Datum: the motor's top face on the rotor axis, z up, mm.
- Lifts one corner of a 130 g indoor quadcopter: 0.32 N at 17,600 rpm in hover, 0.50 N at 22,000 rpm at most, on no more than 3.1 mN m. Turns anticlockwise seen from above.
- Motor: bell 13.6 across; shaft 1.5, full diameter up to z 4.8, end at z 5.1; two M1.4 threads, 1.4 deep, at 2.8 either side of the axis. Its small bearings must not take a hard press fit.
- Screws: two M1.4 x 5 with a locking patch, head 2.2 across and 0.9 high.
- Room: a duct of 33.2 radius, with its lip at z 6.5; guard bars from z 9 upward at radius 31, higher toward the axis; struts below the motor's face.
- It will touch curtains and furniture, and users replace it with a small screwdriver.
- Two in each aircraft: 200,000 a year.

Small, twisted and often knocked, the propeller is moulded in PA6, which bends before it breaks. Three wide blades give the thrust within the duct: the tips reach 31.5 mm, 1.7 mm short of the wall. The chord is widest, 12.6 mm, at 17 mm radius, and the pitch over the outer half is about 34 to 38 mm.

Blade thickness falls from about 1.1 mm at the root to 0.7 mm at the tip. A blade of some 0.24 g pulls with about 22 N at 22,000 rpm; over roughly 6.5 mm² at the root that is 3.4 MPa.

The 10 mm hub takes two screws, their heads sunk below its top. Most of the bore is 1.7 mm wide. Only a land of 1.48 mm near the top grips the last 0.8 mm of full shaft, and the screws draw it on, so it runs true without a hard press. Two pockets from below keep the hub's walls thin.

CAD program (CadQuery, mm):

```python
"""Propeller A. Turns anticlockwise from above."""

import math
import cadquery as cq

DRAFT = 1.0
HUB_D = 10.0
HUB_H = 5.5
BLADES = 3
HUB_MOUTH, HUB_LAND, HUB_LEAD_IN, HUB_PRESS = 1.7, 1.5, 0.2, 0.02  # the bore is relieved up to a land that centres the hub on the shaft's end; the screws draw it on
POCKET_RS, POCKET_SPAN, POCKET_H = (1.8, 3.9), 80, 4.2  # core the hub out from below
BLADE = [  # radius; y and z of the leading edge; y and z of the trailing edge; thickness
    (3.2, 2.8, 4.4, -2.7, 1.0, 1.1),
    (7.0, 4.0, 4.7, -4.0, 0.7, 1.0),
    (12.0, 5.2, 4.9, -5.8, 0.8, 0.9),
    (17.0, 5.6, 5.0, -6.4, 1.2, 0.85),
    (22.0, 5.4, 5.0, -6.0, 2.0, 0.8),
    (27.0, 4.6, 5.0, -5.0, 2.9, 0.8),
    (30.0, 3.6, 4.9, -4.3, 3.3, 0.75),
    (31.2, 1.8, 4.6, -4.0, 3.5, 0.7),
]
PROP_PITCH = 5.6
PROP_SCREW_D = 1.4
PROP_HEAD_D = 2.2
PROP_SEAT = 3.6
SHAFT_D = 1.5


def polar(r, degrees):
    return r * math.cos(math.radians(degrees)), r * math.sin(math.radians(degrees))


def sector(r0, r1, middle, span, z):
    """The outline of a piece of a ring."""
    a, b = middle - span / 2, middle + span / 2
    return (
        cq.Workplane("XY", origin=(0, 0, z))
        .moveTo(*polar(r1, a))
        .threePointArc(polar(r1, middle), polar(r1, b))
        .lineTo(*polar(r0, b))
        .threePointArc(polar(r0, middle), polar(r0, a))
        .close()
        .val()
    )


def blade_section(row, hand):
    r, lead_y, lead_z, trail_y, trail_z, t = row
    lead, trail = cq.Vector(hand * lead_y, lead_z), cq.Vector(hand * trail_y, trail_z)
    up, along = cq.Vector(0, t), trail - lead
    outline = (
        cq.Workplane("YZ", origin=(r, 0, 0))
        .bezier([lead, lead + up * 0.9, lead + along * 0.4 + up * 1.6, trail + up * 0.7])
        .lineTo(trail.x, trail.y)
        .bezier([trail, lead + along * 0.4 + up * 0.3, lead - up * 0.4, lead])
        .wire()
        .val()
    )
    # the upper and lower curves run smoothly into each other round the leading edge: join them into one
    return cq.Face.makeFromWires(outline).clean().outerWire()


def hub_pockets():
    inner, outer = POCKET_RS
    outlines = [sector(inner + less, outer - less, 0, POCKET_SPAN - 50 * less, z) for z, less in ((-0.5, 0), (POCKET_H, 0.1))]
    pocket = cq.Workplane(obj=cq.Solid.makeLoft(outlines, True))
    return [pocket, pocket.rotate((0, 0, 0), (0, 0, 1), 180)]


hand = 1

blade = cq.Workplane(obj=cq.Solid.makeLoft([blade_section(row, hand) for row in BLADE]))

prop = cq.Workplane("XY").circle(HUB_D / 2).extrude(HUB_H, taper=DRAFT).faces(">Z").edges().fillet(0.4)
for i in range(BLADES):
    prop = prop.union(blade.rotate((0, 0, 0), (0, 0, 1), i * 360 / BLADES))

screws = [(0, side * PROP_PITCH / 2) for side in (1, -1)]
mouth, land, step = HUB_MOUTH / 2, (SHAFT_D - HUB_PRESS) / 2, HUB_H - HUB_LAND
bore = (
    cq.Workplane("XZ")
    .polyline([(0, 0), (mouth, 0), (mouth, step - HUB_LEAD_IN), (land, step), (land, HUB_H), (0, HUB_H)])
    .close()
    .revolve(360, (0, 0), (0, 1))
)
screw_holes = (
    cq.Workplane("XY", origin=(0, 0, -1))
    .pushPoints(screws)
    .circle((PROP_SCREW_D + 0.15) / 2)
    .extrude(HUB_H + 2)
)
head_holes = (
    cq.Workplane("XY", origin=(0, 0, PROP_SEAT))
    .pushPoints(screws)
    .circle((PROP_HEAD_D + 0.2) / 2)
    .extrude(HUB_H + 1 - PROP_SEAT, taper=-DRAFT)
)
prop = prop.cut(bore).cut(screw_holes).cut(head_holes)
for pocket in hub_pockets():
    prop = prop.cut(pocket)

result = prop
```
